A 12.7 mm steel lift rod lies in a half-round groove, 6.35 mm deep, in the flat face of an aluminium carriage that ends 15.8 mm to one side of the rod's axis. Two of the carriage's own screws are sunk in that face in 6 mm counterbores, 10 mm from the rod's axis on the same side, 5.7 mm below and 8.3 mm above the middle of the gripped length. Design the removable half that grips the rod against 420 N along its axis over a length of about 40 mm, and that a technician can take off from the front without disturbing the carriage. Except at one end of the travel, a lead screw 9.5 mm across stands parallel to the rod, 18.7 mm in front of its axis, and nothing may touch it; 300 a year.

At a friction of 0.15 on both halves, 420 N needs 420/(2 × 0.15) = 1,400 N of clamping. Four M4 screws share it at 350 N each, and come out from the front.

The cap is milled from aluminium bar, 31.6 × 40 × 8.6 mm, which leaves 5.0 mm to the lead screw, as the clamped cap stands 0.3 mm off the carriage. Its groove has the rod's radius but is centred 0.3 mm below the face, so it is 6.05 mm deep. The cap therefore nips the rod before the two faces can meet.

The screws stand 12.4 mm either side of the rod, 12 mm below and 14.8 mm above the cap's middle, where their threads clear the counterbores of the carriage's own screws by 1.7 mm, with heads sunk flush in counterbores 4 mm deep. These break out of the sides by 0.4 mm, which is the price of a cap that ends flush with the carriage.

Behind the groove 2.55 mm of metal remains. With the rod's pressure spread evenly, 1,400 N bends it to about 150 N/mm², against a yield of 276. So the screws are tightened to a set 0.4 N·m, or 0.4/(0.2 × 0.004) = 500 N each: 2,000 N in all, and about 210 N/mm².

The part in build123d (millimetres):

```python
"""Clamp cap."""

from typing import NamedTuple
from build123d import *

NY = (0, -1, 0)
PITCH = {2: 0.4, 2.5: 0.45, 3: 0.5, 3.5: 0.6, 4: 0.7, 5: 0.8, 8: 1.25, 16: 1}
CLEAR = {2: 2.4, 2.5: 2.9, 3: 3.4, 4: 4.5, 5: 5.5}
ROD_D = 12.7
CARRIAGE_RIGHT = 15.8
CAP_T = 8.6
CAP_L = 40
CAP_SINK = 4
CAP_NIP = 0.3
CAP_SCREWS = [(x, z) for x in (-12.4, 12.4) for z in (-12, 14.8)]


class Drilled(NamedTuple):
    """A round hole. kind: "drill", "flat" (flat-bottomed), "ream" or "tap". sink: a countersink's diameter. seat: a counterbore's diameter and depth."""
    at: tuple
    along: tuple
    d: float
    depth: float
    kind: str = "drill"
    blind: bool = False
    sink: float = 0
    seat: tuple = ()

    @property
    def pilot(self):
        if self.kind == "ream":
            return round(self.d - (0.2 if self.d < 13 else 0.5), 1)
        return round(self.d - PITCH[self.d], 2 if self.d < 3 else 1) if self.kind == "tap" else self.d

    @property
    def pilot_depth(self):
        return self.depth + {"tap": 2 * PITCH.get(self.d, 0), "ream": 1}.get(self.kind, 0) * self.blind


CAP_HOLES = [Drilled((x, CAP_T, z), NY, CLEAR[4], CAP_T, seat=(7.6, CAP_SINK)) for x, z in CAP_SCREWS]
ON_PLANE = (Align.CENTER, Align.CENTER, Align.MIN)
CUT = Mode.SUBTRACT


def between(u0, u1, v0, v1, mode=Mode.ADD):
    """A rectangle in the open sketch, by its edges."""
    with Locations(((u0 + u1) / 2, (v0 + v1) / 2)):
        Rectangle(abs(u1 - u0), abs(v1 - v0), mode=mode)


def drill(holes):
    """Cuts a table of holes into the open part."""
    for hole in holes:
        mouth = Plane(hole.at, z_dir=hole.along)
        with Locations(mouth):
            Cylinder(hole.d / 2, hole.depth, align=ON_PLANE, mode=CUT)
            if hole.seat:
                Cylinder(hole.seat[0] / 2, hole.seat[1], align=ON_PLANE, mode=CUT)
            if hole.blind and hole.kind != "flat":
                Cylinder(hole.pilot / 2, hole.pilot_depth, align=ON_PLANE, mode=CUT)
                with Locations((0, 0, hole.pilot_depth)):
                    Cone(hole.pilot / 2, 0, 0.3 * hole.pilot, align=ON_PLANE, mode=CUT)
            if hole.sink:
                with Locations((0, 0, hole.seat[1] if hole.seat else 0)):
                    Cone(hole.sink / 2, hole.d / 2 - 0.1, (hole.sink - hole.d) / 2 + 0.1, align=ON_PLANE, mode=CUT)


with BuildPart() as cap:
    with BuildSketch():
        between(-CARRIAGE_RIGHT, CARRIAGE_RIGHT, 0, CAP_T)
        with Locations((0, -CAP_NIP)):  # the shallower groove nips the rod
            Circle(ROD_D / 2, mode=CUT)
    extrude(amount=CAP_L / 2, both=True)
    drill(CAP_HOLES)

result = cap.part
```
